Design the rotor shaft of a 24 V brushed motor that drives an electric push rod through spur gears. The motor's first pinion belongs to this shaft.

All positions run from the front face of the drive-end bearing, positive towards the commutator:
- Driven gear: −30 to −24.2 mm, 34 mm off axis, 73 teeth, module 0.8, 20°, profile shift −0.3. The pinion needs 12 teeth.
- Bearing 6001 (12 x 28 x 8): −8 to 0 mm.
- Armature core, bore 13.96 mm: 36 to 106 mm.
- Commutator, bore 10 mm: 124 to 148 mm.
- Bearing 608 (8 x 22 x 7): 187 to 194 mm.

Core, commutator and both bearings must sit tight. The 6001 goes on from the pinion end, everything else from the other.

The shaft turns at 4,400 rpm in both directions, 55 million turns in its life. A clutch behind the driven gear slips when the pinion carries 0.345 N m. Expect grease at the pinion, and −30 to +70 °C outside the motor. We will order 20,000 a year.

Pinion and shaft are one piece, because a 12-tooth pinion of module 0.8 has only 8.1 mm at its roots and little room for a bore. I turn the shaft from 42CrMo4 bar, hob the teeth and induction harden them, then grind the bearing seats.

Twelve teeth would be undercut, so they get a shift of +0.3, which also matches the gear. Their tips reach 11.68 mm and pass through the 12 mm bearing. The pinion is 7.8 mm long, 1 mm beyond the gear on each side.

In front of it an 8 mm neck lets the hob run out. At slip the tooth force is 345 / 4.8 / cos 20° = 76 N. It acts 16.6 mm from the neck's far end and bends it with 25 MPa. Even tripled by the sharp corner, that is low for this steel over 55 million turns.

From the 14 mm core seat the diameters fall to 10.02, 9.8 and 8.005 mm, so each part slides freely up to its own press fit. The 14 mm shoulder locates the 6001, and the 9.8 mm one the 608.

The part in FreeCAD (millimetres):

```python
"""Armature shaft, z along it towards the commutator. The brief's datum, the front face of the drive-end bearing, is at z = -7."""

import math
import FreeCAD as App
import Part
from FreeCAD import Vector

EDGE = 0.3  # broken edges of turned pieces
FIRST_M = 0.8
MOTOR_TEETH = 12
SHIFT = 0.3
PINION_BACKLASH = 0.11  # taken off the teeth
BOSS_Z = -17
OUTPUT_Z = -26.5
BUSH_Z = BOSS_Z - 0.5
PLATE_T = 2.9
CLUTCH_T = 5.8
PINION_Z = (OUTPUT_Z - 1.5, BUSH_Z - 0.3)
PLATE_Z = PINION_Z[0] - PLATE_T
CLUTCH_Z = PLATE_Z - 0.3 - CLUTCH_T
DRIVE_BEARING_Z = -15
END_BEARING_Z = 180
COMMUTATOR_Z = 117
COMMUTATOR_L = 24
MOTOR_PINION = (FIRST_M * (MOTOR_TEETH + 2 + 2 * SHIFT), CLUTCH_Z - 1, CLUTCH_Z + CLUTCH_T + 1)
SHAFT = [(*MOTOR_PINION[:2], DRIVE_BEARING_Z - 2.5), (12.01, DRIVE_BEARING_Z - 2.5, DRIVE_BEARING_Z + 8), (14, DRIVE_BEARING_Z + 8, COMMUTATOR_Z),
         (10.02, COMMUTATOR_Z, COMMUTATOR_Z + COMMUTATOR_L), (9.8, COMMUTATOR_Z + COMMUTATOR_L, END_BEARING_Z),
         (8.005, END_BEARING_Z, END_BEARING_Z + 7)]
SHAFT_NECK = (8, MOTOR_PINION[2], SHAFT[1][1])


def polar(radius, angle):
    return Vector(radius * math.cos(math.radians(angle)), radius * math.sin(math.radians(angle)), 0)


def contour(steps):
    """(r, z) along turned steps with their edges broken."""
    points = []
    for k, (d, start, end) in enumerate(steps):
        for z, way in ((start, 1), (end, -1)):
            rise = (d - steps[k - way][0]) / 2 if 0 <= k - way < len(steps) else math.inf
            if rise > 2 * EDGE:
                points += [(d / 2 - EDGE, z), (d / 2, z + way * EDGE)][::way]
            else:
                points.append((d / 2, z + way * max(2 * rise, 0)))  # a low step is a ramp
    return points


def gear_outline(module, teeth, shift, backlash):
    """20 degree involute teeth, the first on +x."""
    pitch, pressure = module * teeth / 2, math.radians(20)
    base, root, tip = pitch * math.cos(pressure), pitch - (1.25 - shift) * module, pitch + (1 + shift) * module
    thick = module * (math.pi / 2 + 2 * shift * math.tan(pressure)) - backlash

    def half_angle(r):
        roll = math.acos(min(base / r, 1))
        return math.degrees(thick / 2 / pitch + math.tan(pressure) - pressure - math.tan(roll) + roll)

    low, step = max(base, root), 360 / teeth
    edges = []
    for angle in (k * step for k in range(teeth)):
        rising = [polar(r, angle - half_angle(r)) for r in (low, (low + tip) / 2, tip)]
        falling = [polar(r, angle + half_angle(r)) for r in (tip, (low + tip) / 2, low)]
        foot, next_foot = polar(root, angle - half_angle(low)), polar(root, angle + half_angle(low))
        if low > root:
            edges.append(Part.makeLine(foot, rising[0]))
        edges.append(Part.Arc(*rising).toShape())
        edges.append(Part.Arc(rising[-1], polar(tip, angle), falling[0]).toShape())
        edges.append(Part.Arc(*falling).toShape())
        if low > root:
            edges.append(Part.makeLine(falling[-1], next_foot))
        edges.append(Part.Arc(next_foot, polar(root, angle + step / 2), polar(root, angle + step - half_angle(low))).toShape())
    return Part.Face(Part.Wire(edges))


# the shaft from its neck on
neck_d, neck_start, neck_end = SHAFT_NECK
profile = [(0, neck_start), (neck_d / 2, neck_start), (neck_d / 2, neck_end)]
profile += contour(SHAFT)[2:]  # from the shoulder at the neck's far end
profile += [(0, SHAFT[-1][2]), (0, neck_start)]
section = Part.Face(Part.makePolygon([Vector(r, 0, z) for r, z in profile]))
shaft = section.revolve(Vector(0, 0, 0), Vector(0, 0, 1), 360)

# the pinion, the edge of its free end broken by a 45 degree cone whose seam lies in a tooth gap
tip_d, start, end = MOTOR_PINION
length = end - start
pinion = gear_outline(FIRST_M, MOTOR_TEETH, SHIFT, PINION_BACKLASH).extrude(Vector(0, 0, length))
pinion.translate(Vector(0, 0, start))
front = Part.makeCone(tip_d / 2 - EDGE, tip_d / 2 - EDGE + length, length, Vector(0, 0, start))
front.rotate(Vector(0, 0, 0), Vector(0, 0, 1), 180 / MOTOR_TEETH)
pinion = pinion.common(front)

result = shaft.fuse(pinion)
Part.show(result)
```
